- Moving rear edge of a drone's right tailplane; it controls pitch.
- Datum: hinge axis at the inboard end, y outboard. The axis lies 1.3 mm below the upper skin.
- Length: 207 mm. A root rib ends 1 mm inboard of y 0.
- Outline: trailing edge 40 mm behind the axis at the root and 30 mm at the tip. Upper and lower faces continue the tailplane's section, which is 11 to 9 mm thick at the axis.
- Travel: 20 degrees up and down. The tailplane's rear face stands 0.5 mm ahead of the axis.
- Hinges: two bought leaves, 4 mm wide and 2 mm thick, reaching 14 mm back, at y 45 and 180.
- Horn at y 11: a plate 17.5 x 18 mm on the upper skin, with a 2 mm blade going down through the part.
- Hinge moment: 0.03 N m.
- Maker fills no wall under 3 mm.
- 1,000 a year, for outdoor use.

With only 0.03 N m at the hinge, solid bead foam is stiff enough, and it keeps the moving mass low. It is fused in a two-part mould.

The hinge axis is near the upper skin, so the gap on top stays small and the lower front corner has to swing. The front face starts 0.5 mm behind the axis and slopes back at 27 degrees below it. At 20 degrees down, 7 degrees are still free.

The trailing edge is 3.4 mm thick, just above the thinnest wall that the moulder can fill. A sharper edge would come out ragged.

Two slots take the hinge leaves. They open to the upper skin, so the leaves are laid in from above and glued. A shallow seat for the horn's plate lies in the same skin, with a 2.1 mm slot through the foam for its blade. The plate then spreads the rod's pull over the foam.

The horn's seat runs out through the inboard end. A seat that only fitted round the plate would leave a lip of foam there, 1.9 mm wide and 0.9 mm high. That is 1.1 mm under the maker's 3 mm, and it would come out ragged. The blade's slot still places the horn.

CAD program (CadQuery, mm):

```python
"""Right elevator, drawn at its place on the aircraft: x aft, y outboard, z up.
The brief's datum, the hinge axis at the inboard end, lies at x 1118, y 55, z 98.15."""

import math
import cadquery as cq

EDGE = 3.4  # thickness of trailing edges, just above the 3 that the foam fills
TAIL_FOIL = [(0, 0), (0.0125, 0.16), (0.05, 0.3), (0.1, 0.39), (0.17, 0.46), (0.3, 0.5), (0.45, 0.47), (0.6, 0.38), (0.8, 0.21), (1, 0)]
TAILPLANE_Z = 94
TAIL_ROOT_Y = 45
RIB_DEPTH = 9
TAILPLANE = [(TAIL_ROOT_Y + RIB_DEPTH, 985, 1158, 19), (270, 1010, 1148, 15), (298, 1016, 1146, 14),
             (311, 1026, 1145, 11), (318, 1046, 1144, 6)]  # y, leading edge, trailing edge, thickness
GLUE = 0.1
ELEVATOR = ((1118, 55), (1118, 262), 66, (100, 235))
HINGE_SINK, HINGE_GAP, BEVEL = 1.3, 0.5, 27
HINGE_LEAF = (14, 2, 1)  # length, half width, half thickness
HORN_PLATE_X, HORN_PLATE_Z, HORN_HALF = (2.5, 20), (0.4, 2), 9


def row_at(rows, place):
    """The row at any place, on curves that pass through the given rows and never overshoot them."""
    steps = [b[0] - a[0] for a, b in zip(rows, rows[1:])]
    rates = [[(v - u) / h for u, v in zip(a, b)] for a, b, h in zip(rows, rows[1:], steps)]
    slopes = [rates[0], *([3 * (g + h) / ((2 * h + g) / p + (h + 2 * g) / q) if p * q > 0 else 0 for p, q in zip(a, b)]
                          for a, b, g, h in zip(rates, rates[1:], steps, steps[1:])), rates[-1]]
    k = min(max(sum(r[0] <= place for r in rows) - 1, 0), len(steps) - 1)
    t, h = (place - rows[k][0]) / steps[k], steps[k]
    return [(1 + 2 * t) * (1 - t) ** 2 * a + t * (1 - t) ** 2 * h * p + t * t * (3 - 2 * t) * b + t * t * (t - 1) * h * q
            for a, b, p, q in zip(rows[k], rows[k + 1], slopes[k], slopes[k + 1])]


def spread(a, b, count, crowd=1.0):
    """Places from a to b, which crowd toward b."""
    return [b - (b - a) * (1 - k / (count - 1)) ** crowd for k in range(count)]


def foil_points(y):
    """(x, z) round the aerofoil at y: forward along its underside, then aft over its back."""
    _, lead, trail, thick = row_at(TAILPLANE, y)
    half = [(lead + c * (trail - lead), thick * t + EDGE / 2 * (c ** 3 + 0.6 * c * c * (1 - c))) for c, t in TAIL_FOIL]
    return [(x, TAILPLANE_Z - h) for x, h in half[:0:-1]] + [(x, TAILPLANE_Z + h) for x, h in half]


def foil_wire(y):
    points = [cq.Vector(x, y, z) for x, z in foil_points(y)]
    runs = [math.sqrt(c) for c, _ in TAIL_FOIL]
    curve = cq.Edge.makeSpline(points, parameters=[1 - s for s in runs[:0:-1]] + [1 + s for s in runs])
    return cq.Wire.assembleEdges([curve, cq.Edge.makeLine(points[-1], points[0])])


def foil_top(x, y):
    """The height of the tailplane's back."""
    return row_at(foil_points(y)[len(TAIL_FOIL) - 1:], x)[1]


TAILPLANE_PLACES = spread(TAILPLANE[0][0], TAILPLANE[-1][0], 18, 2.1)
tailplane_skin = cq.Workplane(obj=cq.Solid.makeLoft([foil_wire(y) for y in TAILPLANE_PLACES]))

# The frame stands on the hinge line at the horn: x aft, y along the hinge, z toward the hinged skin.
*corners, horn_y, hinge_ys = ELEVATOR
a, b = (cq.Vector(x, y, foil_top(x, y) - HINGE_SINK) for x, y in corners)
axis = (b - a).normalized()
at = a + (b - a) * ((horn_y - a.y) / (b.y - a.y))
aft = axis.cross(cq.Vector(0, 0, 1)).normalized()
frame = cq.Location(cq.Plane(origin=at, xDir=aft, normal=aft.cross(axis)))
ends = [(p - at).dot(axis) for p in (a, b)]
hinges = [(y - horn_y) / axis.y for y in hinge_ys]
slope = math.degrees(math.atan((foil_top(at.x, horn_y) - foil_top(at.x + 20, horn_y)) / 20))
tilt = cq.Location((0, 0, 0), (0, 1, 0), slope)

# Holds the moving surface, with the bevel that lets it swing.
heel = HINGE_SINK - 3.4
blank = (
    cq.Workplane("XZ", origin=(0, ends[0], 0))
    .polyline([(HINGE_GAP, 20), (HINGE_GAP, heel), (HINGE_GAP + 30 * math.tan(math.radians(BEVEL)), heel - 30),
               (90, heel - 30), (90, 20)])
    .close()
    .extrude(ends[0] - ends[1])
)
elevator = tailplane_skin.intersect(cq.Workplane(obj=blank.val().moved(frame)))

# Hinge slots
length, half, thick = HINGE_LEAF
slot = (
    cq.Workplane("XZ")
    .polyline([(-length - GLUE, -thick), (-3, -thick), (-2, -2.2), (2, -2.2), (3, -thick), (length + GLUE, -thick),
               (length + GLUE, 6), (-length - GLUE, 6)])
    .close()
    .extrude(half + GLUE / 2, both=True)
)
for y in hinges:
    elevator = elevator.cut(cq.Workplane(obj=slot.val().moved(frame * cq.Location((0, y, 0)) * tilt)))

# The plate's seat runs out through the inboard end, where a lip would be too thin for the foam to fill.
horn_plane = cq.Plane(frame * tilt)
plate_seat = (
    cq.Workplane(horn_plane)
    .workplane(offset=HORN_PLATE_Z[0])
    .moveTo(-2, ends[0] - 1)
    .rect(HORN_PLATE_X[1] + GLUE + 2, HORN_HALF + GLUE - ends[0] + 1, centered=False)
    .extrude(6 - HORN_PLATE_Z[0])
)
blade_slot = (
    cq.Workplane(horn_plane)
    .workplane(offset=-30)
    .moveTo(-6, -1.05)
    .rect(HORN_PLATE_X[1] - 1.9 + 6, 2.1, centered=False)
    .extrude(31)
)

result = elevator.cut(plate_seat).cut(blade_slot)
```
